On each air stroke of an indexing head a pinion swings 96 degrees and back. This part is fixed to the pinion and holds three pins: the drive pawl's pivot, the post for its spring, and the striker that meets a shock absorber.

Positions are from the spindle axis, seen from the rear at the end of the forward stroke (right, up):
- Pivot 10 mm at (34.5, -51); striker 10 mm at (-9, 44); post 8 mm at (62, -38). All are pressed in.
- Pinion: 48 mm spigot, four M5 threads and two 6 mm dowels on a 62 mm circle.
- A ratchet plate of 36 mm radius turns 9 mm behind the pinion's seat face.
- The pawl's middle is 13.85 mm behind that face. It loads the pivot with 1,600 N, downward.
- The return swing is clockwise. The housing's side wall is 76 mm from the axis, its floor 96 mm below.
- 300 a year, running in grease.

All three pins stand parallel on one flat plate, so the outline is laser cut from 8 mm C45 and the pin and dowel holes are reamed afterwards. The 48 mm hole is cut undersize and bored to H7, as a laser's edge is not true enough to fit the spigot. Tumbling takes off the burrs.

A disc of 38 mm radius sits on the pinion's 48 mm spigot. From it, arms 18 mm wide reach the pins and leave 4 mm of steel round the 10 mm holes. The arm to the pivot lies within 16 degrees of the pawl's thrust, so the load runs mostly along it. The pawl works beside the plate, 10 mm from its middle, and that bends the arm: 1,600 x 10 / (18 x 8² / 6) = 83 MPa. Beside the pivot's hole only 8 mm of that width is left, and there the same moment gives up to 1,600 x 10 / (8 x 8² / 6) = 188 MPa, a little over half of C45's yield point of about 340 MPa. Corners where the arms leave the disc are rounded to 6 mm.

Eight millimetres of plate leave 1 mm to the ratchet plate, which sweeps over the four screws. Their heads are therefore sunk the full 5 mm, with 3 mm of plate beneath them. Torque goes through the two dowels.

The part in FreeCAD (millimetres):

```python
"""Pawl carrier."""

from math import cos, hypot, radians, sin

import FreeCAD as App
import Part
from FreeCAD import Vector

CLEAR = {5: 5.5, 6: 6.6}
DOWEL_D = 6
PINION_SPIGOT_D = 48
CARRIER_T = 8
CARRIER_R = 38
CARRIER_CIRCLE = 62
ARM_R = 9
ARM_ROOT = (20, 0)
CARRIER_SINK = (9.5, 5)
PIVOT = (34.5, -51)
PIVOT_SHANK = 10
POST = (62, -38)
POST_SHANK = 8
ABSORBER_UP = 44
STRIKER = (-9, ABSORBER_UP)


def polar(r, angle):
    return r * cos(radians(angle)), r * sin(radians(angle))


CARRIER_SCREWS = [polar(CARRIER_CIRCLE / 2, a) for a in range(0, 360, 90)]
CARRIER_DOWELS = [polar(CARRIER_CIRCLE / 2, a) for a in (135, 315)]


def arm(start, end):
    """A round-ended arm between two centres."""
    start, end = Vector(*start), Vector(*end)
    along = (end - start).normalize() * ARM_R
    side = Vector(-along.y, along.x, 0)
    edges = [
        Part.LineSegment(start - side, end - side).toShape(),
        Part.Arc(end - side, end + along, end + side).toShape(),
        Part.LineSegment(end + side, start + side).toShape(),
        Part.Arc(start + side, start - along, start - side).toShape(),
    ]
    return Part.Face(Part.Wire(edges)).extrude(Vector(0, 0, CARRIER_T))


def holes(part, z, places, d, depth):
    """Holes into the part, down from the plane at z."""
    return part.cut([Part.makeCylinder(d / 2, depth, Vector(x, y, z - depth)) for x, y in places])


carrier = Part.makeCylinder(CARRIER_R, CARRIER_T)
arms = [arm(start, end) for start, end in (((0, 0), STRIKER), (ARM_ROOT, PIVOT), (PIVOT, POST))]
carrier = carrier.multiFuse(arms).removeSplitter()

uprights = [e for e in carrier.Edges if abs(e.CenterOfMass.z - CARRIER_T / 2) < 0.01]
crook = min(
    uprights,
    key=lambda e: hypot(e.CenterOfMass.x - PIVOT[0], e.CenterOfMass.y - PIVOT[1] - ARM_R),
)
roots = [
    e for e in uprights
    if abs(hypot(e.CenterOfMass.x, e.CenterOfMass.y) - CARRIER_R) < 0.01 and abs(e.CenterOfMass.y) > 1
]
carrier = carrier.makeFillet(6, [crook, *roots])

carrier = holes(carrier, CARRIER_T, [(0, 0)], PINION_SPIGOT_D, CARRIER_T)
for places, d in ([PIVOT, STRIKER], PIVOT_SHANK), ([POST], POST_SHANK), (CARRIER_DOWELS, DOWEL_D):
    carrier = holes(carrier, CARRIER_T, places, d, CARRIER_T)
carrier = holes(carrier, CARRIER_T, CARRIER_SCREWS, CLEAR[5], CARRIER_T)
carrier = holes(carrier, CARRIER_T, CARRIER_SCREWS, *CARRIER_SINK)

result = carrier
Part.show(result)
```
